This part centres and carries the spinning half of a drone's motor, whose outer bell drives the propeller directly. Heights count up from the lower bearing's underside.
- Two 688 ball bearings, bore 8 mm, at 0 to 5 and 19.5 to 24.5, fixed in the motor's base.
- Bell: bore 7.97, from 26.5 to 34. A spring between it and the upper inner ring pushes with up to 25 N, so both inner rings must be free to slide.
- Propeller: 10 mm bore, from 34 to 38.4, with a flat cap clamped on top. It must be centred here.
- Electronics begin 5.5 below the datum.
- The propeller lifts the bell with 60 N at 5,100 rpm. Nothing may be drawn up out of the bearings.
- Shielded only lightly from spray.
- Yearly need: 1,200.

Torque goes from bell to propeller directly, so the shaft only centres and holds against lift. Its 9.95 mm head centres the propeller, and the head's underside keeps the bell from climbing. The head is 4 mm high, 0.4 below the propeller's top, so the cap clamps the propeller and not the shaft.

Below, a groove 6 mm across takes an E-clip under the lower inner ring. Lift and spring together pull with 85 N, or 3 MPa in the groove. The end stops 3 mm under the bearing, clear of the electronics.

I turn it from 420 stainless, harden it to 50 HRC and grind it to 7.99. That slides in the 8 mm rings, yet presses into the bell's 7.97 bore with 0.02 of interference. One ground diameter thus serves both fits.

Right under the head, a relief neck 7.6 mm across and 1 mm long lets the grinding wheel run out. A wheel can't reach into a sharp corner: it would leave a radius of some 0.2 mm there, and the head would catch on the square edge of the bell's bore, up to 0.2 mm short of its seat. The neck leaves 6.5 of the bore's 7.5 mm for the press fit.

The part in OpenSCAD (millimetres):

```openscad
// Motor shaft. The lower bearing's underside, from which the brief counts heights, is at z = 9 here (BASE_LOW).

$fn = 96;

POD_TOP = 10;
PILOT_H = 1;
BEARING = [8, 16, 5];
PROP_SEAT = 43;
SHAFT_D = BEARING[0] - 0.01;
SHAFT_END = 6;
SPIGOT_D = 10;
SPIGOT_H = 4.5;
CLIP_GROOVE = 6;  // DIN 6799 size 6
CLIP_T = 0.7;
SHAFT_RELIEF = [7.6, 1];  // diameter and length of the neck under the head, where the grinding wheel runs out
BASE_LOW = POD_TOP - PILOT_H;

GROOVE_W = CLIP_T + 0.1;
GROOVE_LOW = BASE_LOW - CLIP_T;
GROOVE_TOP = GROOVE_LOW + GROOVE_W;

shaft = SHAFT_D / 2;
groove = CLIP_GROOVE / 2;
head = (SPIGOT_D - 0.05) / 2;
top = PROP_SEAT + SPIGOT_H - 0.5;
relief = SHAFT_RELIEF[0] / 2;
relief_low = PROP_SEAT - SHAFT_RELIEF[1];

// A body of revolution about z through the points [radius, height].
module turned(profile) {
    rotate_extrude()
        polygon(profile);
}

turned([
    [0, SHAFT_END],
    [shaft - 0.4, SHAFT_END],
    [shaft, SHAFT_END + 0.4],
    [shaft, GROOVE_LOW],
    [groove, GROOVE_LOW],
    [groove, GROOVE_TOP],
    [shaft, GROOVE_TOP],
    [shaft, relief_low],
    [relief, relief_low],
    [relief, PROP_SEAT],
    [head, PROP_SEAT],
    [head, top - 0.5],
    [head - 0.5, top],
    [0, top]
]);
```
